This is the swinging arm of a cleaning robot's right drive wheel, and also the open half of its gear case. Positions are from the pivot pin (4 mm), x rearward and y toward the floor, wheel dropped; depths run outboard from the motor's face. The motor sits at (12.5, -14.3), with a 6.5 mm boss and two M3 screws 17 mm apart. Gears on 2 mm pins sit at (25.8, -10.7), (38.8, -6.0) and (49.3, 2.9), tip radius 10.6 mm. The axle is at (58.5, 16.0), its gear's tip radius 11.8 mm, in a 7 x 4 mm bush at depth 7.7. The last two gears start beyond depth 9. A screwed cover closes the case at depth 17.8. A spring pulls 9 N at (17, -41), depth 11; a switch there, at depth 3.2, must feel full drop. The wheel brings up to 24.5 N and 0.4 N m. Indoors, greased, 200,000 a year.

Gear centres must hold under load, and the pins need a firm press fit, so the arm is moulded in glass-filled nylon.

The case follows the gears as a row of round rooms. They have 11.4 mm radius at the gears and 12.5 mm at the axle, about 0.7 mm clear of the teeth, with 1.8 mm walls. Under the last two gears the floor steps out by 7 mm, since nothing runs below them. All deep walls have 0.6° of draft and open toward the cover.

Pins press into blind bores of 1.98 mm in bosses that also carry the gears' faces. The bush seat is 6.94 mm. The pivot bore fits its pin closely for 3 mm at the inner end and then widens by 0.6° per side, so that the core can leave it; the cover has to guide the pin at the outer end.

A horn carries a 4.2 mm peg for the spring. Pulled 4.2 mm from its root, it sees 9 x 4.2 / 7.3 = 5 MPa. The peg runs on to depth 1.9, so the same peg works the switch.

CAD program (FreeCAD, mm):

```python
"""Right arm. x and y run as in the brief, but the pivot pin stands at (-35, 58), not at the origin; z is the depth, outboard from the motor's face."""

import math
import FreeCAD as App
import Part
from FreeCAD import Vector

THIN = 1.8
DRAFT, DEEP = 1, 0.6  # degrees: short faces, deep faces
THIN_CORNER = 0.9
TIGHT = 0.99
SMALL_PILOT = 1.7
PINION = (0.6, 12, 0.3)
WHEEL = (0.6, 34, -0.3)
LAST_PINION = (0.8, 12, 0.3)
AXLE_GEAR = (0.8, 28, -0.3)
TIER = 3.5
FIRST_TIER = 2.3
RECESS = 1
GEAR_PIN = 2
GEAR_BOSS = 4.6
GEAR_ROOM = 11.4
AXLE = (23.5, 74)
BUSH_D = 7
BUSH_LENGTH = 4
PIVOT = (-35, 58)
PIVOT_D = 4
ARM_DEEP = 17.8
ARM_STEP = 7
TRAIN_ANGLES = (235, 220, 200, 195)  # from the axle to the motor
ARM_EARS = [(17.5, 88.3), (17.5, 46.4), (-12.5, 32.7)]
HORN = (-18, 17)
WHEEL_MOTOR = (24.4, 31, 2, 17)


def slope(degrees):
    return math.tan(math.radians(degrees))


def polar(r, degrees, about=(0, 0)):
    return about[0] + r * math.cos(math.radians(degrees)), about[1] + r * math.sin(math.radians(degrees))


def centres(a, b):
    return a[0] * (a[1] + b[1]) / 2


STAGE = centres(PINION, WHEEL)
LAST_STAGE = centres(LAST_PINION, AXLE_GEAR)
TRAIN = [AXLE]
for reach, angle in zip((LAST_STAGE, STAGE, STAGE, STAGE), TRAIN_ANGLES):
    TRAIN.append(polar(reach, angle, TRAIN[-1]))


def tier(k):
    return FIRST_TIER + k * TIER


def peg(at, d, z0, z1, draft=0, seam=0):
    """A round peg of diameter d at z0, with its seam in the direction given in degrees."""
    high, base = abs(z1 - z0), Vector(*at, min(z0, z1))
    if draft:
        radii = [d / 2, d / 2 - high * slope(draft)]
        if z1 < z0:
            radii.reverse()
        body = Part.makeCone(radii[0], radii[1], high, base)
    else:
        body = Part.makeCylinder(d / 2, high, base)
    if seam:
        body.rotate(base, Vector(0, 0, 1), seam)
    return body


def pilot(at, d, mouth, end):
    """A cored hole for a thread-forming screw, of diameter d at 3 below its mouth."""
    return peg(at, d + 8 * slope(DEEP), mouth - math.copysign(1, end - mouth), end, DEEP)


def bore(at, d, mouth, end, lead=0.4):
    """A hole with a lead-in at its mouth."""
    neck = mouth + math.copysign(lead, end - mouth)
    return peg(at, d + 2 * lead, mouth, neck, 45).fuse(peg(at, d, neck, end))


def outline(points, z, grow=0):
    """A polygon, given anticlockwise, grown outward."""
    tips, p = [], [Vector(*q, z) for q in points]
    for a, b, c in zip(p[-1:] + p, p, p[1:] + p):
        u, v = (b - a).normalize(), (c - b).normalize()
        tips.append(b + Vector(u.y + v.y, -u.x - v.x, 0) * (grow / (1 + u.dot(v))))
    return Part.makePolygon(tips + tips[:1])


def slab(points, z0, z1, draft=0):
    if not draft:
        return Part.Face(outline(points, min(z0, z1))).extrude(Vector(0, 0, abs(z1 - z0)))
    return Part.makeLoft([outline(points, z0), outline(points, z1, -abs(z1 - z0) * slope(draft))], True, True)


def web(a, b, t, z0, z1, draft=0):
    """A rib of thickness t from a to b."""
    way = math.degrees(math.atan2(b[1] - a[1], b[0] - a[0]))
    return slab([polar(t / 2, way - 90, a), polar(t / 2, way - 90, b), polar(t / 2, way + 90, b), polar(t / 2, way + 90, a)], z0, z1, draft)


def level_edges(body, z):
    return [e for e in body.Edges if abs(e.CenterOfMass.z - z) < 0.01]


def eased(body, z, r):
    """A body with its edges at the height z rounded."""
    return body.makeFillet(r, level_edges(body, z))


def gear_case(rooms, deep):
    """Outside and inside of a gear case round rooms (centre, radius, floor, direction of a neighbour), open at the height deep."""
    outside = [peg(at, 2 * (r + THIN + deep * slope(DEEP)), deep, floor, DEEP, way) for at, r, floor, way in rooms]
    inside = [eased(peg(at, 2 * (r + deep * slope(DEEP)), deep, floor + THIN, DEEP, way), floor + THIN, THIN_CORNER) for at, r, floor, way in rooms]
    return outside, inside


def motor_holes(at, motor, turn, screw):
    """Holes for a motor's boss and screws; the screws' heads have flat seats in the floor's radius."""
    screws = [polar(s * motor[3] / 2, turn + 90, at) for s in (1, -1)]
    return [peg(at, 6.7 if motor[2] == 2 else 10.2, -1, THIN + 1), *(hole for p in screws for hole in (peg(p, screw + 0.2, -1, THIN + 1), peg(p, screw + 2.8, THIN, THIN + 1, -DRAFT)))]


ARM_ROOMS = [
    (TRAIN[0], GEAR_ROOM + 1.1, ARM_STEP, TRAIN_ANGLES[0]),
    (TRAIN[1], GEAR_ROOM, ARM_STEP, TRAIN_ANGLES[1]),
    (TRAIN[2], GEAR_ROOM, 0, TRAIN_ANGLES[2]),
    (TRAIN[3], GEAR_ROOM, 0, TRAIN_ANGLES[3]),
    (TRAIN[4], GEAR_ROOM + 0.4, 0, TRAIN_ANGLES[3] - 180),
]
ARM_PINS = [(TRAIN[3], 1, 18), (TRAIN[2], 1, 18), (TRAIN[1], 6, 14)]  # place, foot, length; each pin stands in blind holes of arm and cover
BUSH_Z = ARM_STEP + 0.7


def pivot_bore():
    return [peg(PIVOT, PIVOT_D + 0.2, -0.7, 2.3), peg(PIVOT, PIVOT_D + 0.2, 2.3, ARM_DEEP, -DEEP)]


outside, inside = gear_case(ARM_ROOMS, ARM_DEEP)
ears = [peg(at, 6.4, ARM_DEEP, ARM_STEP, DEEP, way) for at, way in zip(ARM_EARS, (-90, 90, 90))]
arm = outside[0].fuse(outside[1:] + ears)
arm = arm.fuse([peg(PIVOT, 8.8, ARM_DEEP, -0.7, DEEP), web(PIVOT, TRAIN[4], 3, ARM_DEEP, 0, DEEP)])
arm = arm.fuse([peg(TRAIN[1], 5, ARM_STEP + 1, 4.6, DRAFT, TRAIN_ANGLES[1]), peg(AXLE, BUSH_D + 3.2, ARM_STEP + 1, BUSH_Z - 1.3, DRAFT)])
# the horn that the spring pulls on; its peg works the drop switch
arm = arm.fuse([
    slab([(HORN[0] - 3.2, HORN[1]), (HORN[0] + 3.2, HORN[1]), (HORN[0] + 7, HORN[1] + 19), (HORN[0] - 9, HORN[1] + 19)], ARM_DEEP, ARM_DEEP - 2.6),
    peg(HORN, 6.6, ARM_DEEP, ARM_DEEP - 2.6, seam=90),
])
arm = arm.fuse(peg(HORN, 4.2, ARM_DEEP - 1, 1.9, DEEP)).removeSplitter()
arm = arm.cut(inside)
arm = arm.fuse([peg(at, GEAR_BOSS, FIRST_TIER + k * TIER + RECESS - 0.2, max(foot, 1), -DEEP) for k, (at, foot, _) in enumerate(ARM_PINS)])
arm = arm.fuse(peg(AXLE, BUSH_D + 3, BUSH_Z + BUSH_LENGTH, ARM_STEP + 1)).removeSplitter()
arm = arm.cut([bore(at, GEAR_PIN * TIGHT, tier(k) + RECESS - 0.2, foot, 0.3) for k, (at, foot, _) in enumerate(ARM_PINS)])
arm = arm.cut([bore(AXLE, BUSH_D - 0.06, BUSH_Z + BUSH_LENGTH, BUSH_Z), *pivot_bore()])
arm = arm.cut([pilot(at, SMALL_PILOT, ARM_DEEP, ARM_STEP + THIN) for at in ARM_EARS] + motor_holes(TRAIN[4], WHEEL_MOTOR, TRAIN_ANGLES[3], 3))

result = arm.removeSplitter()
Part.show(result)
```
